Where the 55 mm rod leaves a grab cylinder of 100 mm bore, this piece guides it, holds in 200 bar and keeps out wet ballast dust; 80 a year. Taking the barrel's mouth as datum, the oil port is 57 mm inside, the piston may come to 62 mm inside, and a ring nut with an 85 mm hole, on the barrel's M120 x 2 thread, clamps from outside, its inner shoulder at 8 mm and its outer face at 20 mm. Pressure pushes the piece outwards with 110 kN; the piston, if it reaches its stop with 200 bar behind it, does so with 157 kN.

I turn it from continuously cast ductile iron, which runs kindly against a chromed rod if a guide band wears through. Spigot, bore and grooves are cut in one chucking, so the rod runs true to the barrel.

The body is 99.9 in diameter. Its inner 13 mm is turned down to 80, so oil from the port gets past, and this nose stops the piston at 62 mm. A 116 mm flange, 8 thick, sits between mouth and nut; the piston's 157 kN on the ring between 85 and 116 mm is about 32 MPa. An 84 mm neck passes through the nut.

Inside, two 15 mm guide bands come first, where oil wets them, then the rod seal, then the wiper at the outer end. The wiper's housing is open, so its lip scrapes outside the iron and dirt falls away. Outside, one groove holds an O-ring with a back-up ring on its low-pressure side.

CAD program (build123d, mm):

```python
"""Gland. Its nose stops the piston short of the rod-side port.
Z runs outwards from the nose's inner face; the barrel's mouth is at Z = 62."""

from build123d import *

STROKE, STROKE_LEFT = 230, 5          # the shut grab leaves this much of the stroke unused
TRAVEL = STROKE - STROKE_LEFT
EDGE = 1                              # lead-in chamfer of bores and spigots
BORE = 100
SPIGOT_PLAY = 0.1
BARREL_AT = 92
BARREL_END = 495
CYLINDER_END = 515
CAP_SPIGOT_L = 26
RING_NUT_FLANGE = 12
PISTON_L = 50
ROD_THREAD_L = 35
ROD_AT = BARREL_AT + CAP_SPIGOT_L + TRAVEL
PISTON_AT = ROD_AT + ROD_THREAD_L
GLAND_AT = PISTON_AT + PISTON_L + STROKE_LEFT
GLAND_L, GLAND_SEAT = CYLINDER_END - GLAND_AT, BARREL_END - GLAND_AT
GLAND_BORE, GLAND_NOSE_D, GLAND_NOSE_L, GLAND_FLANGE_D, GLAND_NECK_D = 55.4, 80, 13, 116, 84
ROD_BAND_GROOVES = [(58, 7, 15), (58, 30, 15)]
ROD_SEAL_GROOVE = (65, 55, 8)                           # for a 55 x 65 rod seal
WIPER_GROOVE = (63, 75, 5)
WIPER_MOUTH_D = 60.5
GLAND_RING_GROOVE = (93.6, 24, 6)


def outline(corners, plane=Plane.XY):
    """A sketch through corners (x, y), rounded where a radius follows."""
    with BuildSketch() as sketch:
        with BuildLine():
            Polyline(*[c[:2] for c in corners], close=True)
        make_face()
        for x, y, r in (c for c in corners if len(c) == 3):
            fillet(sketch.vertices().sort_by_distance((x, y, 0))[0], r)
    return plane * sketch.sketch


ON_BASE = (Align.CENTER, Align.CENTER, Align.MIN)


def disc(d, start, length, mode=Mode.ADD):
    with Locations((0, 0, start)):
        Cylinder(d / 2, length, align=ON_BASE, mode=mode)


def bore(d, start, length):
    disc(d, start, length, Mode.SUBTRACT)


def turned(profile, mode=Mode.ADD):
    """Revolves corners (diameter, z) about Z."""
    revolve(outline([(d / 2, z) for d, z in profile], Plane.XZ), Axis.Z, mode=mode)


def groove(root, start, width):
    turned([(root, start), (2 * root, start), (2 * root, start + width), (root, start + width)], Mode.SUBTRACT)


def rims(piece, *places):
    """The round edges at these (diameter, z)."""
    return [e for e in piece.edges().filter_by(GeomType.CIRCLE)
            if any(abs(2 * e.radius - d) < 0.01 and abs(e.arc_center.Z - z) < 0.01 for d, z in places)]


neck = GLAND_L - RING_NUT_FLANGE
with BuildPart() as gland:
    disc(GLAND_NOSE_D, 0, GLAND_NOSE_L)
    disc(BORE - SPIGOT_PLAY, GLAND_NOSE_L, GLAND_SEAT - GLAND_NOSE_L)
    disc(GLAND_FLANGE_D, GLAND_SEAT, neck - GLAND_SEAT)
    disc(GLAND_NECK_D, neck, RING_NUT_FLANGE)
    bore(GLAND_BORE, 0, GLAND_L)
    chamfer(rims(gland, (GLAND_NOSE_D, 0), (GLAND_BORE, 0), (BORE - SPIGOT_PLAY, GLAND_NOSE_L), (GLAND_NECK_D, GLAND_L)), EDGE)
    bore(WIPER_MOUTH_D, WIPER_GROOVE[1], GLAND_L)
    groove(*GLAND_RING_GROOVE)
    for seat in (*ROD_BAND_GROOVES, ROD_SEAL_GROOVE, WIPER_GROOVE):
        bore(*seat)

result = gland.part
```
